The front of a drone's camera cradle joins two side plates, a shelf with the 0.7 kg camera and a gyro box, with the lens looking through it; 200 are needed a year, for outdoor use and 3 g landings. From the lens axis, x toward the tilt motor and z up, all these lie behind it: the 6 mm sides at x = -101 and 65 with M2.5 threads at z = 9 and -21, the 6 mm shelf with M2.5 threads at (±29, -47), and the gyro box with 2.2 mm screws at (±28, 56). The lens is 63 mm across and a fingertip must reach its focus ring, the cradle must adjust downward by 8 mm on the sides, and the gyro box upward by 21 mm on the cradle, for balance, a shutter module 10.5 × 50 mm sits on the front at x = 55 with two 3 mm leads passing back, and screw heads at the sides should not stand proud. One of these leads ends in the chin, where the 3.4 mm tail of the shutter release lead is bonded 7 mm deep into the edge at x = 34, z = -54. Spare M2.5 threads at (65, 22) and (±28, 50) are closed by short screws with 6 mm washers.

One plate ties everything together, so it is milled from 6061 to 6 mm: 174 mm wide and 144 mm high. Wings reach the sides, a crown covers the gyro box and a chin holds the shelf.

The 89 mm opening leaves 13 mm round the lens for a fingertip. About 9 mm of metal remains round it at the diagonals. The camera at 3 g, 20 N taken 45 mm behind the plate, bends those strips to about 9 MPa.

Vertical slots 2.9 mm wide give the 8 mm of adjustment at the side screws. There the plate is stepped down by 2 mm, and a 0.5 mm washer with a 1.4 mm head stays below the face. The spare screw at (65, 22) is only 5 mm above the top of the side screw's travel, where two round 6 mm washers would meet after 7 mm. So these two washers each have a flat ground 2.2 mm from the centre, and are fitted with the flats facing. At the full 8 mm this leaves 0.6 mm between the washers and 0.3 mm between the 4.7 mm heads, and the spare screw stays in. The side screw's washer must be held with its flat upward while the screw is tightened. Slots in the crown give the gyro box its 21 mm.

The shutter module lies in the right-hand step, over a 7 mm hole for its two leads. The release lead's tail enters a 3.5 mm hole in the chin's edge, which meets a 4 mm hole from behind for the module's lead.

Shallow 0.7 mm grooves mark out the panels. The edges are chamfered by 0.3 mm on the mill, which the model does not draw, and tumbled before anodising.

The model, in CadQuery:

```python
"""Cage front, drawn lying on its back: y here is the brief's z, and z runs forward from the plate's rear face."""

import math
import cadquery as cq

POINT = 0.3  # height of a drill's point per diameter

CAGE_LEFT = -104
CAGE_RIGHT = 68
SIDE_T = 6
CAGE_T = 6
RING_R, RING_BORE, WING, WING_ROOT, CROWN_W, CROWN_TOP, CHIN_W, CHIN_LOW = 49.5, 44.5, 25, 29, 32, 83, 34, -61
CAGE_STEP, GROOVE_W, GROOVE_DEEP, SLOT_W = 2, 1.5, 0.7, 2.9
SIDE_X, SIDE_SCREWS, SIDE_SLOT = (CAGE_LEFT + SIDE_T / 2, CAGE_RIGHT - SIDE_T / 2), (9, -21), 8
TRIM_SCREWS, RING_SEAM_R = [(SIDE_X[1], 22), (28, 50), (-28, 50)], 47  # the first washer and the side screw's below it have facing flats
GYRO_SCREWS, GYRO_SLOT = [(28, 56), (-28, 56)], 21
SHELF_Z = -44
SHELF_SCREWS = [(s * 29, SHELF_Z - SIDE_T / 2) for s in (1, -1)]
LEAD_Z, JACK_X, SHUTTER_X = -54, CHIN_W - 9.5, RING_R + 5.5


def drilled(plane, d, depth):
    """The room of a blind drilled hole, running along the plane's y."""
    r = d / 2
    profile = [(0, -0.5), (r, -0.5), (r, depth), (0, depth + POINT * d)]
    return cq.Workplane(plane).polyline(profile).close().revolve(360, (0, 0), (0, 1))


def cage_seams():
    """The lines round and across the panels of the left wing, the crown and the chin."""
    root, end, low, high, half = -RING_R - 1, CAGE_LEFT + 8.5, RING_R + 1, CROWN_TOP - 2, CROWN_W - 9.5
    wing = [((root, s * 10), (end, s * 9)) for s in (1, -1)] + [((root, s * (WING + 1)), (end, s * (WING - 2))) for s in (1, -1)] + [((root, -WING - 1), (root, WING + 1))]
    crown = [((-half, z), (half, z)) for z in (low + (high - low) * k / 6 for k in range(7))] + [((s * half, low), (s * half, high)) for s in (1, -1)]
    return wing + crown + [((2 - CHIN_W, CHIN_LOW + 3), (CHIN_W - 2, CHIN_LOW + 3))]


def is_outer(edge):
    """Whether an upright edge stands at an outer corner of the outline."""
    at = edge.Center()
    return abs(at.y) > 55 or abs(at.x) > 60


left, right = CAGE_LEFT - 1, CAGE_RIGHT + 1
outline = [(CROWN_W, CROWN_TOP), (-CROWN_W, CROWN_TOP), (-CROWN_W, 44), (-46, WING_ROOT), (left, WING), (left, -WING), (-46, -WING_ROOT), (-CHIN_W, -42), (-CHIN_W, CHIN_LOW),
           (CHIN_W, CHIN_LOW), (CHIN_W, -42), (46, -WING_ROOT), (right, -WING), (right, WING), (46, WING_ROOT), (CROWN_W, 44)]
cage = (
    cq.Workplane("XY")
    .polyline(outline).close()
    .extrude(CAGE_T)
    .edges("|Z").filter(lambda e: not is_outer(e)).fillet(5)
    .edges("|Z").filter(is_outer).fillet(2)
)

cuts = (
    cq.Workplane("XY")
    .circle(RING_BORE)
    .pushPoints([(x, z + SIDE_SLOT / 2) for x in SIDE_X for z in SIDE_SCREWS])
    .slot2D(SIDE_SLOT + SLOT_W, SLOT_W, 90)  # slots to balance the camera
    .pushPoints([(x, z + GYRO_SLOT / 2) for x, z in GYRO_SCREWS])
    .slot2D(GYRO_SLOT + SLOT_W, SLOT_W, 90)
    .extrude(CAGE_T)
)
cage = cage.cut(cuts)

# the panels stand proud of the screwed flanges
top = cq.Plane(origin=(0, 0, CAGE_T))
side_flanges = (
    cq.Workplane(top)
    .pushPoints([(CAGE_LEFT - 3, 0)]).rect(20, 80)
    .pushPoints([(RING_R + 15, 0)]).rect(30, 80)
    .extrude(-CAGE_STEP)
)
crown_flanges = (
    cq.Workplane(top)
    .pushPoints([(CROWN_W + 2, RING_R + 18), (-CROWN_W - 2, RING_R + 18)])
    .rect(19, 45)
    .extrude(-CAGE_STEP)
    .edges("|Z").fillet(3.5)
)
cage = cage.cut(side_flanges).cut(crown_flanges)

grooves = cq.Sketch().circle(RING_SEAM_R + GROOVE_W / 2).circle(RING_SEAM_R - GROOVE_W / 2, mode="s")
for (x0, y0), (x1, y1) in cage_seams():
    grooves = grooves.push([((x0 + x1) / 2, (y0 + y1) / 2)]).slot(
        math.hypot(x1 - x0, y1 - y0), GROOVE_W, math.degrees(math.atan2(y1 - y0, x1 - x0))
    )
grooves = grooves.reset().clean()
cage = cage.cut(cq.Workplane(top).placeSketch(grooves).extrude(-GROOVE_DEEP))

holes = (
    cq.Workplane("XY")
    .pushPoints([(SHUTTER_X, 0)]).circle(7 / 2)
    .pushPoints(SHELF_SCREWS).circle(SLOT_W / 2)
    .pushPoints([(CAGE_LEFT + 11, z) for z in SIDE_SCREWS]).circle(2 / 2)
    .extrude(CAGE_T)
)
taps = cq.Workplane("XY").pushPoints(TRIM_SCREWS).circle(2.5 / 2).extrude(CAGE_T - CAGE_STEP)
lead = drilled(cq.Plane(origin=(CHIN_W, LEAD_Z, CAGE_T / 2), xDir=(0, 1, 0), normal=(0, 0, 1)), 3.5, 8)
jack = drilled(cq.Plane(origin=(JACK_X, LEAD_Z, 0), xDir=(1, 0, 0), normal=(0, -1, 0)), 4, 3.2)
cage = cage.cut(holes).cut(taps).cut(lead).cut(jack)

result = cage
```
